A chain pulley hangs under the hub ring of a grill tripod, and a cheek on each side holds its axle. We build 3,000 tripods a year, so 6,000 cheeks.

Datum is the underside of the ring, on its centre. The ring is 112 mm outside and 100 mm inside. The cheeks are fixed under it for good, parallel, with inner faces 35.5 mm apart. The axle is an M6 bolt, 10 mm below the datum and 10.5 mm to one side of the centre. Its nut draws both cheeks onto a 35 mm spacer, so each must give by about 0.2 mm. The pulley between them is 54 mm across.

The chain loads the axle with 660 N, nearly straight down and shared by both cheeks. They stand in rain and smoke, and are finished black.

Each cheek is a beam on edge, bridging the ring. I make it from 4 mm S235 strip, 20 mm wide, pierced and blanked in one die, then welded and powder coated with the hub.

The top edge is 106 mm long, so both ends cross the ring's 6 mm wall and can be welded there. The lower corners are cut at 45 degrees, which leaves 80 mm along the bottom, and every corner is rounded by 2 mm.

With 330 N on each cheek, the bending at the axle is about 7.7 Nm. On the 20 mm depth less its 6.4 mm hole that is 30 MPa. The depth is what carries the chain; sideways the strip is only 4 mm thick, so the nut can draw it in onto the spacer. Both cheeks sit the same way round, so one part serves both sides with the hole off centre.

CAD program (CadQuery, mm):

```python
"""Cheek. Its origin is midway between the ends, 10 mm below the ring's underside; y points up and z through the thickness."""

import cadquery as cq

STRIP_W, STRIP_R = 20, 2  # width of the strip, rounding of the corners
STRIP_T = 4
CHEEK_TOP = 106
CHEEK_BOTTOM = 80
AXLE_X = 10.5  # off centre, so that the chain falls near the middle of the tripod
BOLT_HOLE = 6.4  # ISO 273 fine, for M6
CHEEK_END = [(CHEEK_BOTTOM / 2, -STRIP_W / 2), (CHEEK_TOP / 2, (CHEEK_TOP - CHEEK_BOTTOM - STRIP_W) / 2), (CHEEK_TOP / 2, STRIP_W / 2)]  # cut at 45 degrees
CHEEK_CORNERS = CHEEK_END + [(-x, y) for x, y in CHEEK_END[::-1]]

cheek = (
    cq.Workplane("XY")
    .polyline(CHEEK_CORNERS)
    .close()
    .extrude(STRIP_T)
    .edges("|Z")
    .fillet(STRIP_R)
    .faces(">Z")
    .workplane(origin=(AXLE_X, 0, 0))
    .hole(BOLT_HOLE)
)

result = cheek
```
